- Leads a round 4.8 mm supply cable through the wall of a gear case, keeps splashes out and takes tugs and bending by hand. Outdoor use; 50,000 a year.
- Distances run along the cable's axis, outward from the motor's axis. The wall is curved about the motor's axis: inside radius 18, outside 20.
- The wall has a U-shaped slot, 7.4 wide and rounded about the cable's axis. Its flanks open by 3.5 degrees up to the case joint, 4.6 above the cable's axis. A flat gasket closes it there.
- The opposite case half has a pocket 1.6 x 4.6, centred at 16.6 and 2.5 deep from the slot's mouth. It can hold the piece while the case is open.
- A screw boss 7.4 across stands inside, 16 from the motor's axis and 25 degrees to one side of the cable.

The piece has to seal an open slot and give with the cable, so it is a soft TPE moulding, formed in a two-part mould round a core pin. Its 4.4 mm bore is stretched over the 4.8 mm cable and bonded to the jacket, so a tug on the cable reaches the piece.

The neck fills the U and is 0.2 mm oversize on each side and under the gasket, which squeezes it tight when the case closes. A lip inside the wall overlaps the slot by 1.1 mm and stops the piece from pulling out. An 11 mm wide flange outside stops it from being pushed in. Both follow the wall's curve, and the lip is cut away round the screw boss.

A tab 2.3 mm high sits in the pocket, so the cable stays in place before the cover goes on. Outside, a barrel of 9 mm narrows to a 7.2 mm waist, where the sleeve can bend, and ends in a collar at 31 mm.

CAD program (CadQuery, mm):

```python
"""Strain relief. Stretched over the cable and bonded to its jacket; the cover's U closes over it. It lies along z, measured from the motor's axis."""

from math import cos, radians, sin, tan
import cadquery as cq

MOTOR_AT = (-34.5, 0)
CASE_R = 20
CASE_WALL = 2
CASE_SCREWS = [(10.5, 16), (10.5, -16), (-50.5, 0)]  # M4
CASE_BOSS_D = 7.4
DRAFT_OUT, DRAFT_IN, DRAFT_LOW = 1, 1.5, 3.5  # outside, inside and on shallow features
JOINT_GAP = 0.4  # the case and motor gaskets, screwed down
PLATE_T = 6
COVER_Z = -PLATE_T - JOINT_GAP
INLET_ANGLE = 205
INLET_Z = -11
INLET_W = 7.4
RELIEF_LIP, RELIEF_IN, RELIEF_BORE = 1.1, 15.8, 4.4
RELIEF_FLANGE, RELIEF_OUT = 11, 22  # square; places are measured from the motor's axis
RELIEF_STEPS, RELIEF_EDGE = [(9, 26.5), (7.2, 28), (8.6, 31)], 0.6  # barrel, waist and collar: across, end
RELIEF_SQUEEZE = 0.2  # a side, in the cover's U and under the gasket
TAB_W = 4.6
TAB_T = 1.6
TAB_H = 2.3


def polar(radius, angle):
    return (radius * cos(radians(angle)), radius * sin(radians(angle)))


def taper(length, angle):
    return abs(length) * tan(radians(angle))


RELIEF_END = RELIEF_STEPS[-1][1]
TAB_R = RELIEF_IN + TAB_T / 2


def post(d, z0, z1):
    """A round boss or core: d across, from z0 to z1."""
    return cq.Workplane("XY", origin=(0, 0, z0)).circle(d / 2).extrude(z1 - z0)


joint = COVER_Z - INLET_Z


def inlet(width, z0, z1, proud=0):
    """A U that opens toward the case joint, from z0 to z1."""
    (tx, ty), high = polar(width / 2, -DRAFT_LOW), joint + proud
    x = tx + taper(high - ty, DRAFT_LOW)
    return (
        cq.Workplane("XY", origin=(0, 0, z0))
        .moveTo(tx, ty)
        .lineTo(x, high)
        .lineTo(-x, high)
        .lineTo(-tx, ty)
        .threePointArc((0, -width / 2), (tx, ty))
        .close()
        .extrude(z1 - z0)
    )


# the cover's wall, which the groove follows
depth = 2 * INLET_W
wall = (
    cq.Workplane("XY")
    .polyline([
        (CASE_R - CASE_WALL, joint),
        (CASE_R, joint),
        (CASE_R - taper(depth, DRAFT_OUT), joint - depth),
        (CASE_R - CASE_WALL - taper(depth, DRAFT_IN), joint - depth),
    ])
    .close()
    .revolve(360, (0, 0, 0), (0, 1, 0))
)

flange = (
    cq.Workplane("XY", origin=(0, (joint - RELIEF_FLANGE / 2) / 2, CASE_R - 1))
    .rect(RELIEF_FLANGE, joint + RELIEF_FLANGE / 2)
    .extrude(RELIEF_OUT - CASE_R + 1)
    .edges("|Z")
    .fillet(1)
)

relief = (
    inlet(INLET_W + 2 * RELIEF_LIP, RELIEF_IN, CASE_R - CASE_WALL)
    .union(flange)
    .cut(wall)
    .union(inlet(INLET_W + 2 * RELIEF_SQUEEZE, RELIEF_IN, RELIEF_OUT, RELIEF_SQUEEZE))
)

start = RELIEF_OUT - 2 * RELIEF_EDGE
for across, end in RELIEF_STEPS:
    step = post(across, start, end)
    if across > RELIEF_STEPS[1][0]:
        step = step.faces("|Z").edges().chamfer(RELIEF_EDGE)
    relief = relief.union(step)
    start = end

# clear of the far screw's boss, and the tab
boss_z, boss_x = polar(MOTOR_AT[0] - CASE_SCREWS[2][0], 180 - INLET_ANGLE)
boss = (
    cq.Workplane("XZ")
    .center(boss_x, boss_z)
    .circle(CASE_BOSS_D / 2 + RELIEF_SQUEEZE)
    .extrude(RELIEF_FLANGE, both=True)
)
tab = (
    cq.Workplane("ZX", origin=(0, joint, TAB_R))
    .placeSketch(cq.Sketch().rect(TAB_T, TAB_W).vertices().fillet(0.4).reset())
    .extrude(TAB_H, taper=DRAFT_IN)
)

result = relief.cut(boss).union(tab).cut(post(RELIEF_BORE, RELIEF_IN, RELIEF_END))
```
